The cooling fan of a tracked diesel machine runs in a steel ring of 680 mm outside diameter, 4 mm thick and 90 mm deep. The ring also carries the fan and its motor. It has to be fastened to a bulkhead, 6 mm thick, so that it can be taken off as a unit.

Measured from the fan's axis, the bulkhead has four M6 threads on a 720 mm circle, at 20, 160, 200 and 340 degrees. The ring's end sits flat on the bulkhead. Ring, motor and fan weigh about 20 kg in all, and the vehicle shakes them with perhaps 5 g. The fitter works from the engine's side with a socket spanner. It is warm and dusty there. One is used at each thread, 240 a year.

The threads lie 20 mm outside the ring, so a small flat lug welded to the ring reaches them. A rolled flange all round would do the same with much more steel and a second rolling job.

I cut the lug by laser from 6 mm S355. It is 32 mm wide and reaches from the ring to 372 mm radius. Its inner edge is cut to the ring's 340 mm radius, so it fits without a gap and sits at the right distance from the axis. It can still slide round the ring, and the hole leaves only 0.3 mm round the bolt. So the four lugs are bolted to the bulkhead, or to a plate with the same four threads, while they are tacked to the ring. The outer corners have 4 mm radii.

The 6.6 mm hole is 20 mm from the ring's wall. That leaves room for the weld and for a socket on the bolt's head, and almost 9 mm of plate outside the hole.

Shaking gives 20 x 9.81 x 5 = 980 N, about 250 N a lug, which is little for an M6 bolt. With 6 mm of lug and 6 mm of bulkhead, a standard 12 mm bolt uses the full thread.

The part in build123d (millimetres):

```python
"""Shroud foot."""

from build123d import *

LIGHT = 6
THIN = 4
CLEAR = {4: 4.5, 5: 5.5, 6: 6.6, 8: 9, 10: 11, 12: 13.5, 16: 17.5}  # ISO 273 clearance holes
FAN_D = 660
SHROUD_D = FAN_D + 12
SHROUD_CIRCLE = 720


def contour(*corners, mode=Mode.ADD):
    """A closed outline in the open sketch; a corner (x, y, r) is rounded."""
    with BuildSketch(mode=Mode.PRIVATE) as shape:
        Polygon(*[corner[:2] for corner in corners], align=None)
        for x, y, radius in (corner for corner in corners if len(corner) == 3):
            fillet(shape.vertices().sort_by_distance((x, y, 0))[0], radius)
    add(shape.sketch, mode=mode)


def panel(x0, x1, y0, y1, *radius, mode=Mode.ADD):
    contour((x0, y0, *radius), (x1, y0, *radius), (x1, y1, *radius), (x0, y1, *radius), mode=mode)


def holes(diameter, *points, mode=Mode.SUBTRACT):
    with Locations(*points):
        Circle(diameter / 2, mode=mode)


with BuildPart() as part:
    with BuildSketch():
        panel(SHROUD_D / 2 - 10, SHROUD_CIRCLE / 2 + 12, -16, 16, 4)
        holes(SHROUD_D + 2 * THIN, (0, 0))
        holes(CLEAR[6], (SHROUD_CIRCLE / 2, 0))
    extrude(amount=LIGHT)

result = part.part
```
